- Fixed plate of a pneumatic pallet lifter; everything else hangs from it or slides in it. 200 a year.
- Positions are x, y in mm from its centre. It lies on two bearers whose 10 mm T-slots run along y at x = ±196, for M8 bolts.
- Two lift cylinders underneath at (-105.5, 67.5) and (105.5, -67.5): M8 threads on a 56.5 square, 16 mm rods pointing up.
- Two guide housings from below at (-109, -71) and (109, 71): 44 mm pilots, four M5 screws each on a 57 circle.
- A drive 128 mm across comes down at the centre, to 10 mm above the bearers.
- A moving cable arm passes within x 48 to 72, y 47 to 64.
- Also screwed on: manifold, M6 at (±38, 81); distributor, M4 at (93, 3) and (167, 3); four clips, M5 at (±163, ±91).
- Load: 345 N down at each cylinder; 129 N m about the vertical through the guides.

The plate must place two guides exactly and leave its middle open. I mill it from 15 mm aluminium 6061 plate, faced to 14 mm, 415 x 227. Both 44 mm guide bores are cut in one set-up with the outline, which holds their spacing. The lift binds unless the guides are parallel, and the underside sets that, because the housings' flanges are screwed against it: both seats are faced flat in one clamping. The spacing is less critical: the second guide column is screwed to the lift plate where its bushes hold it, and its seat there leaves 0.2 mm of play each way.

The 136 mm opening clears the drive by 4 mm all round. A 32 mm notch in its edge lets the cable arm through without touching.

The weakest section is across the opening, where 227 - 136 = 91 mm of width is left. The bending moment there is 345 N x 90.5 mm = 31 N m, which gives 10.5 MPa.

The cylinder screws sit in counterbores 8.3 mm deep, with 5.7 mm of plate under their heads. The housings' M5 threads go right through, so they can be tapped from either face. The rods pass through 31 mm holes.

The part in OpenSCAD (millimetres):

```openscad
// Base plate.

$fn = 96;
eps = 0.01;

CLEAR_M8 = 9;
COUNTERBORE_M8_DEPTH = 8.3;
BASE_L = 415;
BASE_W = 227;
BASE_T = 14;
BASE_CORNER = 2;
BASE_CHAMFER = 0.8;
OPENING_D = 136;
ROD_HOLE_D = 31;
CYLINDER_AT = [[-105.5, 67.5], [105.5, -67.5]];
COLUMN_AT = [[-109, -71], [109, 71]];
CYLINDER_COUNTERBORE_D = 14;
T_BOLT_X = 196;
T_BOLT_Y = 64.5;
CLIP_X = 163;
CLIP_Y = 91;
NOTCH_D = 32;
NOTCH_AT = [60, 54];  // in the edge of the opening, for the cable arm
HOUSING_SCREW_D = 5;
HOUSING_COUNTERSINK_D = 6.5;
CYL_HOLES = 56.5;
HOUSING_D = 44;
HOUSING_CIRCLE = 57;
MANIFOLD_Y = 81;
MANIFOLD_SCREWS = 76;
BOX_AT = [130, 3];
BOX_SCREWS = 74;

function polar(radius, angle, about = [0, 0]) =
    about + radius * [cos(angle), sin(angle)];

function circle_of(count, diameter, start = 0, about = [0, 0]) =
    [for (k = [0 : count - 1]) polar(diameter / 2, start + 360 * k / count, about)];

function corners_of(x, y, about = [0, 0]) =
    [for (s = [[1, 1], [-1, 1], [-1, -1], [1, -1]]) about + [s[0] * x, s[1] * y]];

CYLINDER_SCREWS = [for (at = CYLINDER_AT) each corners_of(CYL_HOLES / 2, CYL_HOLES / 2, at)];
HOUSING_SCREWS = [for (at = COLUMN_AT) each circle_of(4, HOUSING_CIRCLE, 45, at)];
T_BOLTS = corners_of(T_BOLT_X, T_BOLT_Y);
CLIP_SCREWS = corners_of(CLIP_X, CLIP_Y);
MANIFOLD_SCREWS_AT = circle_of(2, MANIFOLD_SCREWS, 0, [0, MANIFOLD_Y]);
BOX_SCREWS_AT = circle_of(2, BOX_SCREWS, 0, BOX_AT);

module at_each(points) {
    for (p = points) translate(p) children();
}

module blank() {
    translate([0, 0, -BASE_T])
        linear_extrude(BASE_T)
            hull() {
                square([BASE_L - 2 * BASE_CORNER, BASE_W], center = true);
                square([BASE_L, BASE_W - 2 * BASE_CORNER], center = true);
            }
}

module hole(d) {
    translate([0, 0, -BASE_T - eps])
        cylinder(d = d, h = BASE_T + 2 * eps);
}

// through hole, chamfered at both faces
module chamfered_hole(d, c) {
    hole(d);
    translate([0, 0, -c])
        cylinder(r1 = d / 2, r2 = d / 2 + c + eps, h = c + eps);
    translate([0, 0, -BASE_T - eps])
        cylinder(r1 = d / 2 + c + eps, r2 = d / 2, h = c + eps);
}

module counterbore_hole(d, bore_d, depth) {
    hole(d);
    translate([0, 0, -depth])
        cylinder(d = bore_d, h = depth + eps);
}

// 90 degree countersink
module countersink_hole(d, sink_d) {
    depth = (sink_d - d) / 2;
    hole(d);
    translate([0, 0, -depth])
        cylinder(r1 = d / 2, r2 = sink_d / 2 + eps, h = depth + eps);
}

difference() {
    blank();
    at_each(COLUMN_AT) chamfered_hole(HOUSING_D, BASE_CHAMFER);
    hole(OPENING_D, $fn = 240);
    translate(NOTCH_AT) hole(NOTCH_D);
    at_each(CYLINDER_AT) hole(ROD_HOLE_D);
    at_each(CYLINDER_SCREWS)
        counterbore_hole(CLEAR_M8, CYLINDER_COUNTERBORE_D, COUNTERBORE_M8_DEPTH);
    at_each(T_BOLTS) hole(CLEAR_M8);
    at_each(HOUSING_SCREWS) countersink_hole(HOUSING_SCREW_D, HOUSING_COUNTERSINK_D);
    at_each(CLIP_SCREWS) hole(5);
    at_each(MANIFOLD_SCREWS_AT) hole(6);
    at_each(BOX_SCREWS_AT) hole(4);
}
```
